This tray carries the mapping camera, autopilot and two radios inside a drone's body. Datum: the camera's lens axis, at the top of the supports; x forward.

Supports: cross ribs 5 mm thick at x = 31 and -31, a sill from x = 56.5 forward, and a frame 5 thick at x = -97. Another tray begins at x = 62.5. The clear width is 108.

The camera's body is 40 long and 60 wide, with a lens 36 across that points down through the tray. Two straps 10 wide run fore and aft round it at y = ±24.5. The autopilot stands on four M3 posts on a 30.5 square about x = -53. The radios, 18 x 40 and 30 x 30, stick on at (42, -18) and (41, 24). Leads and nuts need access from below.

The payload reaches 400 g, at 4 g. It stays dry. 300 a year.

Everything here is a flat pattern of holes, so it is laser-cut from 2 mm plywood, which is light, stiff and glues well to the supports.

The plate is 161.5 x 84 mm, from x = 61.5 to -100, so it rests on all four supports. The lens passes through a 38 mm hole, 1 mm clear all round. That is the weakest section between the ribs, with 46 mm of width left. The load is 0.4 kg x 4 g = 15.7 N. Over the 62 mm between ribs that gives at most 243 N mm on 31 mm³, or 8 MPa, which plywood bears easily.

Four slots of 3 x 12 mm at x = ±21 let the straps hug the camera's ends. They lie between the ribs, so the straps can pass underneath. The posts get 3.4 mm holes. Four windows round the autopilot take out mass and leave strips of about 5 mm or more between them and the post holes.

The part in FreeCAD (millimetres):

```python
"""Camera tray. x is measured from the drone's nose tip, so the camera's lens axis is at x = -567; z = 0 is the top of the supports."""

import FreeCAD as App
import Part
from FreeCAD import Vector

PLY = 2
TRAY_WIDTH = 84
TRAYS = {"nose": (-130, -195.5), "battery": (-196.5, -504.5), "camera": (-505.5, -667)}
SURVEY_X = -567
SURVEY = (40, 60, 36)
SURVEY_LENS = (36, 25)
CAMERA_STRAP_Y = 24.5
CAMERA_STRAP_WIDTH = 10
STACK_X = -620
STACK_HOLES = 30.5
STACK = [(STACK_X + i * STACK_HOLES / 2, j * STACK_HOLES / 2) for i in (1, -1) for j in (1, -1)]


def block(x, y, length, width):
    return Part.makeBox(length, width, PLY, Vector(x - length / 2, y - width / 2, 0))


def rounded_block(x, y, length, width, radius):
    box = block(x, y, length, width)
    return box.makeFillet(radius, [e for e in box.Edges if e.BoundBox.ZLength > PLY / 2])


def tray(name, windows, slots=(), holes=()):
    """windows and slots: x, y, length, width; holes: x, y, d."""
    front, rear = TRAYS[name]
    plate = rounded_block((front + rear) / 2, 0, front - rear, TRAY_WIDTH, 4)
    cutters = [rounded_block(x, y, length, width, 4) for x, y, length, width in windows]
    cutters += [block(x, y, length, width) for x, y, length, width in slots]
    cutters += [Part.makeCylinder(d / 2, PLY, Vector(x, y, 0)) for x, y, d in holes]
    return plate.cut(cutters)


slots = [(SURVEY_X + i * (SURVEY[0] / 2 + 1), j * CAMERA_STRAP_Y, 3, CAMERA_STRAP_WIDTH + 2) for i in (1, -1) for j in (1, -1)]
windows = [(STACK_X - 3, 0, 24, 18), (STACK_X - 30, 0, 16, 36), *((STACK_X - 9, y, 50, 12) for y in (29, -29))]

result = tray("camera", windows, slots, [(SURVEY_X, 0, SURVEY_LENS[0] + 2), *((x, y, 3.4) for x, y in STACK)])
Part.show(result)
```
